We need the last segment of a robot finger, the one that touches the object.

Datum is its joint, with the straight finger pointing up. An M3 sleeve nut, barrel 4 mm across and 3.5 mm long, clamps the joint's pivot to this part. A link bends the segment by pushing on a pin 5.3 mm behind and 10.1 mm below the joint. That pin sits in an M2 sleeve nut, barrel 3 mm across and 2.5 mm long.

The next segment lies flat alongside, 1.3 mm away. A 2 mm stop screw stands out of it, 1 mm behind and 13.3 mm below the joint when the finger is straight, and this part must rest on it. The segment turns 56° forward from there.

It should press on an object about 28 mm above the joint and 12.5 mm in front, with up to 3 N. Pupils handle it. 1600 a year.

The load is small: 3 N at 28 mm is 84 N mm at the joint, under 1 MPa in the section through the hole. Rough handling and the two sleeve nuts decide the thickness. In 4 mm acrylic both barrels end inside the sheet, so their screws clamp the acrylic and not the barrel. The sheet must be bought gauged to within 0.2 mm: ordinary cast sheet of 4 mm may be only 3.2 mm thick, and the M3 barrel would stand out of it. At 1600 a year it is laser-cut, and both holes are drilled, to 4.1 and 3.1 mm.

The outline is arcs joined by straight tangents, with no corner for a crack to start from. The joint's end has a 6.5 mm radius and the fingertip 6 mm. The back is a shallow arc between two straights, and a hollow in front lets the tip lean forward to the object.

Below the joint a tail carries the link's pin. Its 4.2 mm radius also makes the stop: with the finger straight, it comes within 0.2 mm of the stop screw.

CAD program (CadQuery, mm):

```python
"""Finger tip, lying flat: the joint is the origin, x points backward and y up the straight finger."""

import math
import cadquery as cq

THICK = 4
SLEEVE_NUT = {2: (3, 2.5, 5.5, 0.5), 3: (4, 3.5, 8, 0.8)}  # barrel across and long, flat head across flats and high
NUT_HOLE = {d: sizes[0] + 0.1 for d, sizes in SLEEVE_NUT.items()}
FINGER = dict(pip=(6, 45), dip=(-3, 39), tip=(-6.5, 28), lever=(9.5, -5.5), ear=(-2.5, 45), pin=(0.7, -14), tail=(5.3, -10.1), stop=(-2, 25.7), anchor=(-24, 10.5))
JOINT_BOSS = 6.5
TAIL_BOSS = 4.2


def polar(r, degrees, centre=(0, 0)):
    return (centre[0] + r * math.cos(math.radians(degrees)), centre[1] + r * math.sin(math.radians(degrees)))


def contour(circles):
    """The outline of tangents round circles (x, y, r), counter-clockwise; r < 0 is a hollow, r = 0 a corner."""
    ways = [math.degrees(math.atan2(b[1] - a[1], b[0] - a[0]) - math.acos((a[2] - b[2]) / math.dist(a[:2], b[:2]))) for a, b in zip(circles, circles[1:] + circles[:1])]
    x, y, r = circles[0]
    outline = cq.Workplane("XY").moveTo(*polar(r, ways[-1], (x, y)))
    for k, (x, y, r) in enumerate(circles):
        come, go, after = ways[k - 1], ways[k], circles[(k + 1) % len(circles)]
        if r:
            half = come + ((go - come) % 360 if r > 0 else -((come - go) % 360)) / 2
            outline = outline.threePointArc(polar(r, half, (x, y)), polar(r, go, (x, y)))
        outline = outline.lineTo(*polar(after[2], go, after[:2]))
    return outline.close()


def segment(circles, holes):
    """A plate with this outline; its holes are drilled for the sleeve nuts."""
    outline = contour(circles)
    for at, d in holes:
        outline = outline.moveTo(*at).circle(d / 2)
    return outline.extrude(THICK)


def tip_holes(s):
    return [((0, 0), NUT_HOLE[3]), (s["tail"], NUT_HOLE[2])]


s = FINGER

result = segment([(*s["tail"], TAIL_BOSS), (-44, 2, 50.5), (*s["tip"], 6), (-14.3, 17, -6.5), (0, 0, JOINT_BOSS)], tip_holes(s))
```
